- Carries an inductive end-of-travel switch on the outside of a lift's steel trough and lets it be set lengthwise by 2.5 mm each way.
- Switch: M8 x 1 barrel, flush type, range 2 mm, with a thin lock nut. Its target passes 0.5 mm inside the trough's wall.
- Trough wall 3 mm thick. Datum: switch axis. The wall has a slot 9 mm high for the barrel, long enough for the setting, and M4 threads 15 mm above and below the axis.
- The lift is lowered into the robot with this part fitted, past a frame sheet 7 mm from the trough's wall. The switch itself goes in afterwards.
- Vibration from driving; no other load.
- 480 a year.

The 7 mm gap to the frame sets the thickness. A 3 mm plate with M4 button heads stands 5.2 mm off the wall and passes. Mild steel of that gauge still gives the M8 x 1 barrel three turns of thread, and the lock nut secures it.

The plate is 20 x 44 mm, laser-cut, tapped in the middle and zinc-plated. Two slots, 4.5 mm wide with 5 mm between end centres, lie 15 mm above and below the switch. They run lengthwise, so the plate shifts 2.5 mm each way and the switch keeps its height. The barrel moves along the trough's own slot.

With plate and wall together 6 mm thick, the barrel can end 0.5 mm short of the wall's inner face, out of the target's reach. The sensing gap is then 1 mm, half the switch's range.

CAD program (build123d, mm):

```python
"""Switch plate."""

from build123d import *

SIDES = (1, -1)  # above and below the switch; x runs lengthwise
CLEAR = {3: 3.4, 4: 4.5, 5: 5.5, 6: 6.6, 8: 9, 10: 11}
SHEET = 3
SWITCH_SET = 5
SWITCH_PLATE = (20, 44)
SWITCH_SCREW = 15
Z = Vector(0, 0, 1)
CUT = Mode.SUBTRACT


def holes(points, d):
    with Locations(*points):
        Circle(d / 2, mode=CUT)


def slots(points, d, travel, angle=0):
    with Locations(*points):
        SlotCenterToCenter(travel, d, rotation=angle, mode=CUT)


def plate(sketch, thickness):
    with BuildPart() as piece:
        extrude(sketch.sketch, amount=thickness, dir=Z)
    return piece.part


with BuildSketch() as flat:
    RectangleRounded(*SWITCH_PLATE, 3)
    holes([(0, 0)], 8)
    slots([(0, k * SWITCH_SCREW) for k in SIDES], CLEAR[4], SWITCH_SET)

result = plate(flat, SHEET)
```
